This cross member ties the two walls of a wafer-frame carrier near the front and sets it on two of a load port's three pins. We need 1,200 a year.

Take the coupling's centre at the bottom of the walls as datum, y rearward, in mm. The pins stand at x = ±115, y = -80. Each needs a 90 degree groove pointing at the centre, apex at 14.2. The port's flat plate lies at -0.3 and must not be touched.

The walls' inner faces are 372.8 apart. Their ledges have undersides at 18.5, which set this part's height. Each wall brings M4 screws at y = -86 and -47 and an upright slot for a 3 mm dowel at y = -66.5, all at height 8. Stay between y = -120 and -20.

The loaded carrier weighs 118 N, about 70 N of it on these two pins. It is washed at up to 60 °C, and the pins rub at every landing.

Stiffness matters more than strength here: sag uses up the 0.3 mm over the port's plate. A flat plate thick enough for the grooves would be heavy, so I mill 6063-T6 bar into a 3.5 mm deck with depth only where it works.

A beam 10 wide and 18 high runs along the rear edge from wall to wall; the groove ends only nick its lower front edge. Two blocks, from 78 to 131 mm off centre, hold the grooves and keep 4.3 mm of metal over each apex. Feet 10 mm thick at the ends take the M4 threads; the dowels press in between the screws.

The top bears against the wall ledges, so groove height does not depend on screw clearance. The underside stays 0.5 above the walls' bottoms. Bay corners have a 6.5 radius for the cutter. Hard anodising protects the grooves from the pins.

The part in CadQuery (millimetres):

```python
"""Front base."""

import cadquery as cq

WIDTH = 393.8
SIDES = (-1, 1)
EDGE = 0.6
M4 = 4
RAIL_T = 10.5
LEDGE_Z = 18.5
SPAN = WIDTH / 2 - RAIL_T  # half the length of a cross member
RAIL_LIFT = 0.3  # of the walls' bottoms over the port's plate
BASE_Z, BASE_T, FOOT_T = 0.5, 3.5, 10
DECK_Z, FOOT_X = LEDGE_Z - BASE_T, SPAN - FOOT_T
FRONT_BASE = (-97, -42)
BLOCK_X = (78, 131)
BAY_R = 6.5
FRONT_BEAM = -52
FRONT_BAYS = [(a, b, FRONT_BEAM, -1) for a, b in [(-FOOT_X, -BLOCK_X[1]), (-BLOCK_X[0], BLOCK_X[0]), (BLOCK_X[1], FOOT_X)]]
VEE_Z = 14.5 - RAIL_LIFT
FRONT_PINS = [(s * 115, -80) for s in SIDES]
VEE_END = 0.78  # of a pin's distance from the centre
FRONT_SCREWS = (-86, -47)
BASE_SCREW_Z = 8
FRONT_DOWEL = sum(FRONT_SCREWS) / 2
PRESS_D = 2.97
CORE_D = 3.3
END_TAP = 11.5
RUN_OUT = 1.5


def facing(side, x, y, z):
    """A workplane whose z axis points to the left (-1) or the right (1)."""
    return cq.Workplane(cq.Plane(origin=(x, y, z), xDir=(0, 1, 0), normal=(side, 0, 0)))


base = FRONT_BASE
bays = FRONT_BAYS
pins = FRONT_PINS
screws = FRONT_SCREWS
dowel_y = FRONT_DOWEL

front, back = base
deck = (
    cq.Workplane("XY", origin=(0, (front + back) / 2, BASE_Z))
    .box(2 * SPAN, back - front, LEDGE_Z - BASE_Z, centered=(True, True, False))
    .edges("|X and >Z")
    .chamfer(EDGE)
)

for left, right, beam, way in bays:
    bay = (
        cq.Workplane("XY", origin=((left + right) / 2, beam + way * (back - front) / 2, 0))
        .rect(right - left, back - front)
        .extrude(DECK_Z)
        .edges("|Z")
        .fillet(BAY_R)
    )
    deck = deck.cut(bay)

for x, y in pins:
    end = (VEE_END * x, VEE_END * y, 0)
    vee = (
        cq.Workplane(cq.Plane(origin=end, xDir=(-y, x, 0), normal=(x, y, 0)))
        .polyline([(-VEE_Z, 0), (VEE_Z, 0), (0, VEE_Z)])
        .close()
        .extrude(2 * (back - front))
    )
    cone = (
        cq.Workplane(cq.Plane(origin=end, xDir=(x, y, 0), normal=(y, -x, 0)))
        .polyline([(0, 0), (VEE_Z, 0), (0, VEE_Z)])
        .close()
        .revolve(360, (0, 0, 0), (0, 1, 0))
    )
    deck = deck.cut(vee).cut(cone)

for s in SIDES:
    for y in screws:
        place = facing(s, s * SPAN, y, BASE_SCREW_Z)
        deck = deck.copyWorkplane(place).hole(M4, END_TAP)
        deck = deck.copyWorkplane(place).hole(CORE_D, END_TAP + RUN_OUT)
    deck = deck.copyWorkplane(facing(s, s * SPAN, dowel_y, BASE_SCREW_Z)).hole(PRESS_D, FOOT_T)

result = deck
```
